Air cylinders leave us with two open G1/8 ports, and chips or dust in them ruin the seals. We want something to close each port from our test bench to the customer's machine, where it is levered out with a small screwdriver and thrown away.

From the port's flat face, the hole is 9.8 mm across for 0.5 mm, with a chamfer that opens to 10.2 mm. The thread's crests below it are 8.8 mm across, and the hole is 10.2 mm deep. The flat face is 13.5 mm wide. Nothing may stand more than 3 mm above it. The plug goes in with a thumb, holds no pressure, and must not leave shavings in the thread. We use 40,000 a year, and they should cost next to nothing.

A throwaway cap that must give way to sharp thread crests calls for soft plastic: LDPE, moulded in one shot with a mould that parts under the flange.

The plug grips twice. A collar 10 mm across is squeezed by 0.2 mm in the port's smooth mouth, and the shank starts at 9 mm, 0.2 mm over the thread's crests. The shank tapers by 2 degrees, so it touches the crests for only about 3 mm and its end enters freely. That keeps the push light and the plastic whole.

The collar ends in a square step 0.4 mm below the flange, where the 9 mm shank starts. That is 0.1 mm short of the thread, which begins 0.5 mm below the face. A 45 degree slope from collar to shank, 0.5 to 1 mm below the face, would overlap the first crest by up to 0.6 mm a side. The crest could then hold the flange up to 0.5 mm off the face, with the collar out of the mouth, or cut shavings from the slope. The corner under the step is drawn sharp for the same reason; the mould may round it by 0.1 mm at most.

The flange is 10.6 mm across, so it covers the 10.2 mm chamfer, and it stands 0.8 mm above the face. The plug reaches 5.5 mm into the port and is hollow from outside, 6.4 mm across at the mouth. The hollow lets the wall yield, saves plastic, and gives the screwdriver a hold. Its closed floor, 0.8 mm thick, keeps the dirt out.

CAD program (FreeCAD, mm):

```python
"""Port plug. Shipping plug for a G1/8 port; the flange lies on z = 0. The collar grips the port's mouth, the shank the thread's crests."""

import math
import FreeCAD as App
import Part
from FreeCAD import Vector

PORT_CORE = 8.8
PORT_MOUTH, PORT_MOUTH_DEEP = 9.8, 0.5  # takes off the thread's feather edge
PLUG_FLANGE = 10.6
PLUG_WALL = 0.8
PLUG_BORE, PLUG_R = 6.4, 0.6
PLUG_L, PLUG_DRAFT = 5.5, 2
PLUG_TIGHT = 0.2
PLUG_CLEAR = 0.1  # from the collar's square step to the first thread crest

collar, shank, bore = (PORT_MOUTH + PLUG_TIGHT) / 2, (PORT_CORE + PLUG_TIGHT) / 2, PLUG_BORE / 2
lean, neck = math.tan(math.radians(PLUG_DRAFT)), PORT_MOUTH_DEEP - PLUG_CLEAR
half = [(0, -PLUG_L), (shank - lean * (PLUG_L - neck), -PLUG_L), (shank, -neck),
        (collar, -neck), (collar, 0), (PLUG_FLANGE / 2, 0), (PLUG_FLANGE / 2, PLUG_WALL),
        (bore, PLUG_WALL), (bore - lean * PLUG_L, PLUG_WALL - PLUG_L), (0, PLUG_WALL - PLUG_L)]
profile = Part.Face(Part.makePolygon([Vector(x, 0, z) for x, z in half + half[:1]]))
plug = profile.revolve(Vector(0, 0, 0), Vector(0, 0, 1), 360)

rings = [e for e in plug.Edges if isinstance(e.Curve, Part.Circle)]
plug = plug.makeFillet(PLUG_R, [e for e in rings if e.Curve.Radius < shank - 0.01])  # the corner under the step stays sharp
rings = [e for e in plug.Edges if isinstance(e.Curve, Part.Circle)]
plug = plug.makeFillet(PLUG_WALL / 2, [e for e in rings if e.Curve.Radius > collar + 0.01
                                       and e.Curve.Center.z > PLUG_WALL - 0.01])

result = plug
Part.show(result)
```
